On the left side of a pool cleaner, a cover must bridge the step between the curved top and the track, hide the gears and hold up the track's slack top run. Measured from the cleaner's middle and the pool floor, the top's side edge lies at x 137 and rises from z 94 to 246; the track's inner edge is at x 156. Wheels of 81 mm radius turn at y ±102, z 90. The gears behind them need a clear slot 104 mm wide around both axles from x 145 outward. Chassis bosses for 3.5 mm tapping screws end at x 147.5, at y ±72, z 152 and y ±150, z 135. Another screw, at y 37, z 169.5, must stay within reach. The track's inner teeth pass at z 171 at mid-length, from x 158.5 outward, under about 12 N of tension. It stands in sun and chlorine; 20,000 a year.

Sun decides the material: ASA, moulded as a shell with 2.5 mm walls. Its inner edge follows the top's curve with a 0.3 mm gap, and its outer edge at x 154 follows the track's loop, 2 mm clear of the track. The front and rear end walls thicken inward to 2.6 mm near that edge. With the same inset there as along the top, they would thin to about 2.15 mm and leave an undercut of up to 0.3 mm inside them, from z 94 to about z 105. At z 94 the hollow instead narrows toward the edge, by 0.2 mm at the rear and 0.3 mm at the front, so that the core draws freely.

All four screws sit in wells with 2.5 mm floors. Their positions lie within the wheels' outline, so the wheels hide them. A separate hole, 7.7 mm across at its narrow end, lets a screwdriver through to the screw at y 37 once the track is off; with the track on, its teeth hang across the upper part of the hole.

For the track's top run, a ledge 52 mm long reaches out to x 167, which puts 8.5 mm of it under the teeth. Its top is about 0.5 mm below the tooth tips, so the run settles lightly on it. The ends slope down to let the teeth ride on.

The slot round the axles is cut away from x 145 to clear the gears.

The model, in FreeCAD:

```python
"""Left shoulder: the right one, mirrored, so that it lies at negative x. y is forward, z up from the pool floor."""

import math
import FreeCAD as App
import Part
from FreeCAD import Vector

WALL = 2.5
GAP = 0.3  # between covers
CLEAR = {2.9: 3.2, 3: 3.4, 3.5: 3.9, 4.2: 4.6}
WELL_D = 8.4  # room for a screw's head
AXLE_Y, AXLE_Z = 102, 90
BAND_R = 80.3
WHEEL_TEETH = 70
TOOTH_DEPTH = 4
SEAM_Z = 94
TAIL_Y = -182
TAIL_HEADING = 88
CROWN = [(100, 48), (230, 14), (700, 4), (8, -51)]
NOSE_R = 95
COVER_X, SHOULDER_X, SHOULDER_R = 137, 154, 80.5
SHOULDER_SCREWS, SHOULDER_BOSS_X = [(-150, 135), (-72, 152), (72, 152), (150, 135)], 147.5
TAB_SCREW = (37, 169.5)


def tan(degrees):
    return math.tan(math.radians(degrees))


def polar(radius, degrees, centre=(0, 0)):
    return centre[0] + radius * math.cos(math.radians(degrees)), centre[1] + radius * math.sin(math.radians(degrees))


def post(y, z, d, height, draft=0.0, start=0.0):
    """A round boss or hole along x, of diameter d at start, that narrows toward height."""
    base, axis, length = Vector(start, y, z), Vector(1, 0, 0), height - start
    if not draft:
        return Part.makeCylinder(d / 2, length, base, axis)
    return Part.makeCone(d / 2, d / 2 - length * tan(draft), length, base, axis)


def ruled(*loops):
    """A solid through closed loops of points."""
    return Part.makeLoft([Part.makePolygon(loop + loop[:1]) for loop in loops], True, True)


def arc_point(centre, radius, heading):
    return polar(radius, 90 + heading, centre)


def crown_arcs():
    """(centre, radius, first heading, last heading) of each arc; a straight slope leads to the nose."""
    arcs, point, heading = [], (TAIL_Y, SEAM_Z), TAIL_HEADING
    for radius, end in CROWN:
        arcs.append((polar(radius, heading - 90, point), radius, heading, end))
        point, heading = arc_point(arcs[-1][0], radius, end), end
    z = SEAM_Z + NOSE_R * (math.cos(math.radians(heading)) - math.cos(math.radians(TAIL_HEADING)))
    return arcs + [(polar(NOSE_R, heading - 90, (point[0] + (z - point[1]) / tan(heading), z)), NOSE_R, heading, -TAIL_HEADING)]


def on_crown(heading, inset=0.0):
    centre, radius = next(arc[:2] for arc in crown_arcs() if heading >= arc[3])
    return arc_point(centre, radius - inset, heading)


def spline(points, parameters):
    curve = Part.BSplineCurve()
    curve.interpolate(Points=points, Parameters=parameters)
    return curve.toShape()


def shoulder_body(inset):
    """Rules from the crown's edge down to the loop of the track."""
    corner, slope = CROWN[2][1], CROWN[3][1]
    rear = [88, 74, 60, 48, 39, 30, 21, 14, 11.5, 9, 6.5, corner]
    loops = []
    for x, less in ((COVER_X + GAP - inset, inset - 1), (140.5 - 0.8 * inset, inset - 0.5), (SHOULDER_X - inset, None)):
        place = lambda h: on_crown(h, less or 0)
        top, foot = place(slope), place(slope - 0.01)
        front = [tuple(a + (b - a) * k / 5 for a, b in zip(top, foot)) for k in range(6)] + [place(h) for h in (-63, -76, -TAIL_HEADING)]
        runs = [[place(h) for h in rear], [place(h) for h in (corner, (corner + slope) / 2, slope)], front]
        if less is None:
            spine = lambda y: (max(-AXLE_Y, min(AXLE_Y, y)), AXLE_Z)
            way = lambda y, z: math.degrees(math.atan2(z - AXLE_Z, y - spine(y)[0]))
            wall = lambda angle: (0.85 + 0.19 * math.cos(math.radians(angle)) ** 4) * inset  # thicker at the front and rear ends, so that the core draws
            runs = [[polar(SHOULDER_R - wall(way(*p)) + 4 * math.sin(math.radians(way(*p))) ** 4, way(*p), spine(p[0])) for p in run] for run in runs]
        runs[0] = [(runs[0][0][0] - 0.1, SEAM_Z - 8 - inset), *runs[0]]
        runs[2].append((runs[2][-1][0] + 0.1, SEAM_Z - 8 - inset))
        loops.append((x, runs))
    spacing = [[0.0, *[sum(map(math.dist, run[:k], run[1 : k + 1])) for k in range(1, len(run))]] for run in loops[0][1]]
    wires = []
    for x, runs in loops:
        edges = [spline([Vector(x, *p) for p in run], steps) for run, steps in zip(runs, spacing)]
        wires.append(Part.Wire(edges + [Part.makeLine(Vector(x, *runs[2][-1]), Vector(x, *runs[0][0]))]))
    return Part.makeLoft(wires, True, True)


def shoulder_well(y, z, inset):
    return post(y, z, WELL_D + 2 * inset, SHOULDER_X - 1 + 1.2 * (WALL - inset), -3, start=SHOULDER_BOSS_X + WALL - inset)


def track_skid():
    """It holds the track's top run up in its arch"""
    top = AXLE_Z + CROWN_CENTRE[1] + CROWN_R + BAND_R - TOOTH_DEPTH - 0.4
    upper = [(-26, top - 2.2), (-16, top - 0.1), (16, top - 0.1), (26, top - 2.2)]
    outline = lambda x, less: [Vector(x, y - math.copysign(less, y), z - less) for y, z in upper] + [Vector(x, y - math.copysign(less, y), z - 2 + less) for y, z in reversed(upper)]
    return ruled(outline(SHOULDER_X - 2, 0), outline(SHOULDER_X + 13, 0.17))


def gear_slot(x, r, depth):
    """A slot round both axles, from x outward."""
    at = lambda y, z: Vector(x, y, AXLE_Z + z)
    outline = [
        Part.LineSegment(at(-AXLE_Y, -r), at(AXLE_Y, -r)),
        Part.Arc(at(AXLE_Y, -r), at(AXLE_Y + r, 0), at(AXLE_Y, r)),
        Part.LineSegment(at(AXLE_Y, r), at(-AXLE_Y, r)),
        Part.Arc(at(-AXLE_Y, r), at(-AXLE_Y - r, 0), at(-AXLE_Y, -r)),
    ]
    return Part.Face(Part.Wire([part.toShape() for part in outline])).extrude(Vector(depth, 0, 0))


def make_right_shoulder():
    shoulder = shoulder_body(0).cut(shoulder_body(WALL))
    shoulder = shoulder.common(Part.makeBox(30, 400, 260 - SEAM_Z, Vector(130, -200, SEAM_Z)))
    shoulder = shoulder.cut(gear_slot(145, 52, 15))  # round the gears
    # screw wells behind the wheels, and a way to the top cover's screw behind the track
    shoulder = shoulder.fuse([shoulder_well(y, z, WALL) for y, z in SHOULDER_SCREWS] + [track_skid()]).removeSplitter()
    for y, z in SHOULDER_SCREWS:
        shoulder = shoulder.cut(shoulder_well(y, z, 0))
        shoulder = shoulder.cut(post(y, z, CLEAR[3.5], 152, start=145))
    return shoulder.cut(post(*TAB_SCREW, WELL_D - 0.9, SHOULDER_X + 1, -2, start=SHOULDER_X - 5))


CROWN_TURN = 360 / WHEEL_TEETH  # the top run leaves each wheel one tooth early
CROWN_R = AXLE_Y / math.sin(math.radians(CROWN_TURN))
CROWN_CENTRE = (0, -AXLE_Y / tan(CROWN_TURN))

result = make_right_shoulder().mirror(Vector(0, 0, 0), Vector(1, 0, 0))
Part.show(result)
```
